We need a mount that holds one motor and one rotor shaft of a toy quadcopter in mesh, inside a two-part arm. Datum: the rotor's axis and the joint plane of the arm's shells; x points outward.

The motor stands shaft down at x = -10.35: can 7 × 20 mm, front face at height 1.0, nose 2.5 across and 0.5 long, leads at its top. It goes in from above with its pinion already on, 3.45 mm across. Two bushes, 4 mm across and 2.5 long, sit on the rotor's axis, the lower one's bottom face at -0.2 and the upper one's top face at 18.2. The gear wheel turns below, its top at -0.5. A collar on the shaft, its top also at -0.5, passes the lift to the lower bush through a 0.3 mm washer.

The shells clamp at heights 0 and 1.0, with 1.4 mm screws at (7.6, ±8.6) and (-19.6, 0). The upper shell's hole round the rotor axis is 6.5 mm, at heights 6.4 to 7.3. A 0.8 mm lamp board with 1.2 mm holes at (4.9, ±2.9) lies on top at 1.0.

Lift is 0.4 N, rotor torque up to 5 mN m in flight. Yearly need: 800,000.

The distance between the axes matters most here: with fine teeth it has to come from one tool, not from a stack of pieces. So motor sleeve and bearing tower stand on one 1 mm plate, injection moulded in ABS and clamped between the shells.

The sleeve grips 6 mm of the can. Three straight lands, 6.9 mm across, do the gripping, while the rest of the bore has draft. A slot down one side lets the sleeve spring open for the 7 mm can.

The tower is 6.3 mm at its foot and draws in to 5.9, which passes the shell's hole and leaves about 1 mm of wall round the upper bush. Both bush seats end on a shoulder. Lift therefore pushes the lower bush home.

A 1 mm web ties sleeve and tower together above the plate. Two pegs pass through the lamp board and are melted over it, so it needs no screws.

The part in build123d (millimetres):

```python
"""Carrier, drawn with the rotor's axis at x = 114 and the shells' joint plane at height 20.5."""

import math
from build123d import *

RIB_DRAFT = 0.6
SEAM = 20.5  # where upper and lower shells meet
UP, DOWN = 1, -1
CLEAR_D = 1.6
WELL_BOSS_D = 5.0
STAKE_PLAY, STAKE_LIP, STAKE_H = 0.1, 0.4, 0.4  # heat-staked pegs
ROTOR_X = 114
POD_R = 13
POD_TOP = 26.2
POD_SCREWS = [(121.6, 8.6), (121.6, -8.6), (94.4, 0)]
MODULE = 0.3
PINION_TEETH = 9
GEAR_TEETH = 60
MOTOR_X = ROTOR_X - MODULE * (PINION_TEETH + GEAR_TEETH) / 2
MOTOR_D = 7
DECK_T, DECK_STEP_X, SLEEVE_TOP, SLEEVE_D = 1.0, 118.9, 27.5, 9.3
DECK_TOP = SEAM + DECK_T
TOWER_D, TOWER_TOP = 6.3, 38.5
BUSH_D, BUSH_L, BUSH_PROUD = 4, 2.5, 0.2
MOTOR_PRESS = 0.1
BUSH_PRESS = 0.06
LIGHT_T = 0.8
LIGHT_PEGS, LIGHT_PEG_D = [(118.9, 2.9), (118.9, -2.9)], 1.2
ON_FLOOR = (Align.CENTER, Align.CENTER, Align.MIN)


def tan(degrees):
    return math.tan(math.radians(degrees))


def mirrored(half):
    """A line on the +y side, and its mirror image on the way back."""
    return [*half, *[(x, -y) for x, y in reversed(half)]]


def post(places, d, z0, z1, draft=RIB_DRAFT, mode=Mode.ADD):
    """Round bosses, pegs or cored holes."""
    high = abs(z1 - z0)
    with Locations(*[Location((x, y, z0), (0 if z1 > z0 else 180, 0, 0)) for x, y in places]):
        if draft:
            Cone(d / 2, d / 2 - high * tan(draft), high, align=ON_FLOOR, mode=mode)
        else:
            Cylinder(d / 2, high, align=ON_FLOOR, mode=mode)


def bore(places, d, z0, z1, draft=0):
    post(places, d, z0, z1, draft, Mode.SUBTRACT)


def lead_in(places, d, z, side, size=0.3):
    """The chamfer at the mouth of a hole that opens toward that side."""
    post(places, d + 2 * size, z, z - side * (size + 0.1), 45, Mode.SUBTRACT)


def stakes(places, hole_d, z0, z1):
    """Pegs through a piece that lies between z0 and z1, with their ends melted over it."""
    post(places, hole_d - STAKE_PLAY, z0, z1, 0)
    post(places, hole_d + 2 * STAKE_LIP, z1, z1 + STAKE_H, 0)


def rib(x0, x1, y0, y1, z0, z1, angles=(0,), draft=RIB_DRAFT, mode=Mode.ADD):
    """A four-sided rib or window, repeated at these angles about the z axis."""
    length, width, high = x1 - x0, y1 - y0, abs(z1 - z0)
    lean = high * tan(draft)
    base = Plane((x0, y1, z0), (1, 0, 0), (0, -1, 0)) if z1 > z0 else Plane((x0, y0, z0), (1, 0, 0), (0, 1, 0))
    solid = Solid.make_wedge(length, high, width, lean, lean, length - lean, width - lean, base)
    add([solid.rotate(Axis.Z, a) for a in angles], mode=mode)


def window(x0, x1, y0, y1, z0, z1, angles=(0,), draft=RIB_DRAFT):
    rib(x0, x1, y0, y1, z0, z1, angles, draft, Mode.SUBTRACT)


def motor_seat():
    """The sleeve's bore has draft, but for three straight lands that grip the can."""
    with BuildPart() as seat:
        post([(0, 0)], MOTOR_D + 0.44, SLEEVE_TOP, DECK_TOP)
        window(0, MOTOR_D, -0.6, 0.6, DECK_TOP, SLEEVE_TOP, (0, 120, 240))
        post([(0, 0)], MOTOR_D - MOTOR_PRESS, DECK_TOP, SLEEVE_TOP, 0)
    return seat.part


motor, rotor = [(MOTOR_X, 0)], [(ROTOR_X, 0)]
seat_l, waist = BUSH_L - BUSH_PROUD, (SEAM + TOWER_TOP) / 2
with BuildPart() as carrier:
    with BuildSketch(Plane.XY.offset(SEAM)):
        with Locations(*rotor):
            Circle(POD_R)
        with Locations(*POD_SCREWS[:2]):
            Circle(WELL_BOSS_D / 2 + 0.05)
        with Locations((DECK_STEP_X + 0.1, 0)):
            Rectangle(20, 40, align=(Align.MIN, Align.CENTER), mode=Mode.INTERSECT)
        Polygon(*mirrored([(MOTOR_X, 3.6), (ROTOR_X, 4.6), (DECK_STEP_X + 1, 6)]), align=None)
        with Locations(*motor):
            Circle(SLEEVE_D / 2)
        SlotCenterPoint(((MOTOR_X + POD_SCREWS[2][0]) / 2, 0), POD_SCREWS[2], 3.8)
    extrude(amount=DECK_T)
    post(motor, SLEEVE_D, DECK_TOP, SLEEVE_TOP)
    post(rotor, TOWER_D, DECK_TOP, TOWER_TOP)
    rib(MOTOR_X + 2, ROTOR_X, -0.5, 0.5, DECK_TOP, POD_TOP - 1.2)
    stakes(LIGHT_PEGS, LIGHT_PEG_D, DECK_TOP, DECK_TOP + LIGHT_T)
    with Locations(*motor):
        add(motor_seat(), mode=Mode.SUBTRACT)
    lead_in(motor, MOTOR_D - MOTOR_PRESS, SLEEVE_TOP, UP, 0.25)
    window(MOTOR_X - 6, MOTOR_X - 1, -1.9, 1.9, SLEEVE_TOP, DECK_TOP)  # splits the sleeve, and lets the leads down
    bore(motor, 4.2, SEAM, DECK_TOP)
    for z, side in ((TOWER_TOP, UP), (SEAM, DOWN)):
        bore(rotor, BUSH_D - BUSH_PRESS, z, z - side * seat_l)
        lead_in(rotor, BUSH_D - BUSH_PRESS, z, side, 0.2)
        bore(rotor, 3.4, z, waist, RIB_DRAFT)
    bore(POD_SCREWS, CLEAR_D, SEAM, DECK_TOP)

result = carrier.part
```
